- Closes the back of a coupler cartridge, carries the return spring and seals a moving tail that doubles as a vent valve.
- Datum: the bushing's rear shoulder, flat out to 43; distances run back.
- Bushing's spigot: 37 across for 2.7, then M36x1 to 10.
- Block's cavity: bore 45 to 20.5, then bore 30 to a floor at 28.5. The 30 bore must be sealed.
- Tail: 18 across, ending at 24 at rest, moving 4 back. Two shallow vent grooves in it run from 12.6 to 19.2 at rest.
- Return spring: 29 outside, seat at 17, up to 109 N.
- 350 bar behind; drain pressure ahead. Vented oil must reach the 45 bore.
- Hydraulic oil, -25 to +100 °C.
- 8,000 a year.

Pressure behind this part acts between the 30 bore and the 18 tail: 452 mm² x 35 MPa = 15.8 kN, pushing it forward. So it seats on the bushing's shoulder, and the thread carries none of that thrust. The seat, 196 mm² after its edge chamfers, sees 81 MPa, which plain C45 takes. Pilot, thread and tail bore are turned in one chucking, so the tail runs true.

The tail's seal groove lies from 19.5 to 21.7. At rest the vent grooves stop just ahead of it; pushed in by 4, they reach 23.2 and bridge the seal. The bore beside the seal is 18.3, so the tail does not rub on steel.

The outer seal groove sits further back, from 22.5 to 26.5, clear of the inner one.

The 41 skirt leaves a 2 mm ring inside the 45 bore. Four 3 mm holes lead the vented oil into it.

CAD program (CadQuery, mm):

```python
"""Rear body. Z runs forward along the axis; the bushing's rear shoulder, the datum, is at z = -27."""

import cadquery as cq

CAVITY_STEP = 47.5
CAVITY_DEPTH = 55.5
BREAK = 0.3
LEAD = 0.8
PISTON_D = 30
TAIL_D = 18
LAND_BORE = TAIL_D + 0.3
BUSH_PILOT_D = 37
PILOT = 3
REAR_PLAY = 0.2
BUSH_STEP = -27
BUSH_BACK = -37
SKIRT_THREAD, SKIRT_RELIEF = (36, 1, BUSH_STEP - PILOT, BUSH_BACK), (36.4, BUSH_BACK, -39)
GLAND = 5
VENT_GROOVE, REAR_GROOVE = (TAIL_D + GLAND, -46.5, -48.7), (26.8, -49.5, -53.5)
SKIRT_D, LAND_FRONT, LAND_BACK, SPILL_D, SPILL_Z, SPILLS = 41, -44, -49.7, 3, -41.5, 4

(thread, _, thread_front, _), step, back = SKIRT_THREAD, 0.5 - CAVITY_STEP, 0.5 - CAVITY_DEPTH
relief, relief_front, relief_back = SKIRT_RELIEF
vent, vent_front, vent_back = VENT_GROOVE
rear, rear_front, rear_back = REAR_GROOVE
pilot_r, skirt_r, piston_r = BUSH_PILOT_D / 2, SKIRT_D / 2, PISTON_D / 2
spigot_r, tail_r, land_r = (PISTON_D - REAR_PLAY) / 2, TAIL_D / 2 + 1, LAND_BORE / 2

body = (
    cq.Workplane("XZ")
    # skirt, outside
    .moveTo(pilot_r + 0.2, BUSH_STEP)
    .lineTo(skirt_r - 0.2, BUSH_STEP)
    .lineTo(skirt_r, BUSH_STEP - 0.2)
    .lineTo(skirt_r, step + BREAK)
    .lineTo(skirt_r - BREAK, step)
    .lineTo(spigot_r + 0.5, step)
    .tangentArcPoint((spigot_r, step - 0.5), relative=False)
    # rear groove
    .lineTo(spigot_r, rear_front)
    .lineTo(rear / 2, rear_front)
    .lineTo(rear / 2, rear_back)
    .lineTo(spigot_r, rear_back)
    # back face
    .lineTo(spigot_r, back + 0.5)
    .lineTo(spigot_r - 0.5, back)
    .lineTo(tail_r + BREAK, back)
    .lineTo(tail_r, back + BREAK)
    # land, with the groove for the tail's seal
    .lineTo(tail_r, LAND_BACK)
    .lineTo(land_r, LAND_BACK)
    .lineTo(land_r, vent_back)
    .lineTo(vent / 2, vent_back)
    .lineTo(vent / 2, vent_front)
    .lineTo(land_r, vent_front)
    .lineTo(land_r, LAND_FRONT - BREAK)
    .lineTo(land_r + BREAK, LAND_FRONT)
    # piston bore, thread relief, thread and pilot
    .lineTo(piston_r, LAND_FRONT)
    .lineTo(piston_r, relief_back - LEAD)
    .lineTo(piston_r + LEAD, relief_back)
    .lineTo(relief / 2, relief_back)
    .lineTo(relief / 2, relief_front)
    .lineTo(thread / 2, relief_front)
    .lineTo(thread / 2, thread_front)
    .lineTo(pilot_r, thread_front)
    .lineTo(pilot_r, BUSH_STEP - 0.2)
    .close()
    .revolve(360, (0, 0, 0), (0, 1, 0))
)

# spill holes, evenly spaced around the skirt
spill = cq.Workplane("YZ", origin=(0, 0, SPILL_Z)).circle(SPILL_D / 2).extrude(SKIRT_D)
for k in range(SPILLS):
    body = body.cut(spill.rotate((0, 0, 0), (0, 0, 1), (k + 0.5) * 360 / SPILLS))

result = body
```
